Needed: the housing in which a manipulator's 1.9 m arm turns on a fixed spindle, 200 a year. Heights are from the column's top face, which the housing must clear. Two taper roller bearings, 60 x 95 x 23 mm, have the large ends of their inner rings outward, at 16 and 115 mm. A shaft seal of 80 x 100 x 10 mm closes the bottom against cement dust. A spindle nut reaches to 129 mm and is tightened from above with a socket 90 mm across. A lid with a 94.85 mm spigot, 3 mm deep, closes the top and is held by M5 screws. The arm's beam, a steel hollow section 60 mm wide, meets the side from 17 to 117 mm. The bearings carry up to 1.9 kN m of tilt, and must be greased in place.

The bearings' lines of pressure meet the axis 95 mm apart. The tilt puts 1,900 / 0.095 = 20 kN on each bearing, so what matters is two seats in line. The beam is welded on, which would pull finished seats out of true. I turn the hub from S235 hollow bar and bore the seats to size after that weld.

It is 114 mm across and 135 mm long, starting 3 mm above the column. Both seats are 95 mm nominal, bored 0.06 under for a press fit. Between them an 86 mm waist leaves shoulders 4.5 mm high and 53 mm apart, against which the outer rings stand.

The lower mouth opens to 100 mm, 10.5 mm deep, for the seal. The upper seat runs out to the end at full size, so the nut's socket can enter. Its 9.5 mm wall takes three M5 threads for the lid. An M6 hole halfway between the shoulders takes a grease nipple.

The part in build123d (millimetres):

```python
"""Hub. z = 0 is its lower end, 3 mm above the column's top face, from which the cones' heights count; the beam meets it at +x."""

from math import radians, tan
from types import SimpleNamespace as Sizes
from build123d import *

SWING_BEARING = Sizes(bore=60, od=95, wide=23, cup=17.5, roller=8.2, count=25, lean=14.5)  # ISO 355 32012
SWING_SEAL = Sizes(bore=80, od=100, wide=10)  # DIN 3760 A
LOWER_CONE_Z, UPPER_CONE_Z = 16, 115  # the cones' backs
HUB_D = 114
HUB_Z = 3
HUB_L = 135
HUB_WAIST = 86
HUB_SCREW_PCD = 104.5
HUB_SCREWS = 3
LID_TAPPED = 10
LID_DRILLED = 13
HUB_SCREW_SPOTS = [(place.position.X, place.position.Y) for place in PolarLocations(HUB_SCREW_PCD / 2, HUB_SCREWS, 180)]
CUP_FIT = 0.06
NIPPLE_ANGLE = 110  # the grease nipple, from +x
UP = (Align.CENTER, Align.CENTER, Align.MIN)


def half_section(*corners):
    """Half the section of a round piece, from corners (diameter, z)."""
    with BuildSketch(Plane.XZ) as half:
        with BuildLine():
            Polyline(*[(d / 2, z) for d, z in corners], close=True)
        make_face()
    return half.sketch


def rims(part, *places):
    """The round edges at these places (diameter, z)."""
    return [e for e in part.edges().filter_by(GeomType.CIRCLE) if any(abs(2 * e.radius - d) < 0.01 and abs(e.arc_center.Z - z) < 0.01 for d, z in places)]


def tapped(thread, core, deep, drilled):
    """A blind tapped hole from z = 0 downward, with the drill's point."""
    with BuildPart() as hole:
        revolve(half_section((0, 0), (thread, 0), (thread, -deep), (core, -deep), (core, -drilled), (0, -drilled - core / 2 / tan(radians(59)))), Axis.Z)
    return hole.part


HUB_SHOULDERS = (LOWER_CONE_Z + SWING_BEARING.wide - HUB_Z, UPPER_CONE_Z - SWING_BEARING.wide - HUB_Z)
HUB_NIPPLE_Z, SEAL_SEAT = sum(HUB_SHOULDERS) / 2, SWING_SEAL.wide + 0.5

(low, high), seat, mouth = HUB_SHOULDERS, SWING_BEARING.od - CUP_FIT, SWING_SEAL.od
with BuildPart() as part:
    revolve(half_section((mouth, 0), (HUB_D, 0), (HUB_D, HUB_L), (seat, HUB_L), (seat, high), (HUB_WAIST, high), (HUB_WAIST, low), (seat, low), (seat, SEAL_SEAT), (mouth, SEAL_SEAT)), Axis.Z)
    chamfer(rims(part, (mouth, 0), (HUB_D, 0), (HUB_D, HUB_L), (seat, HUB_L), (seat, SEAL_SEAT)), 0.7)
    with Locations((0, 0, HUB_L)):
        with Locations(*HUB_SCREW_SPOTS):
            add(tapped(5, 4.2, LID_TAPPED, LID_DRILLED), mode=Mode.SUBTRACT)
    with Locations(Rot(0, 0, NIPPLE_ANGLE) * Pos(0, 0, HUB_NIPPLE_Z) * Rot(0, 90, 0)):
        Cylinder(3, HUB_D, align=UP, mode=Mode.SUBTRACT)  # M6

result = part.part
```
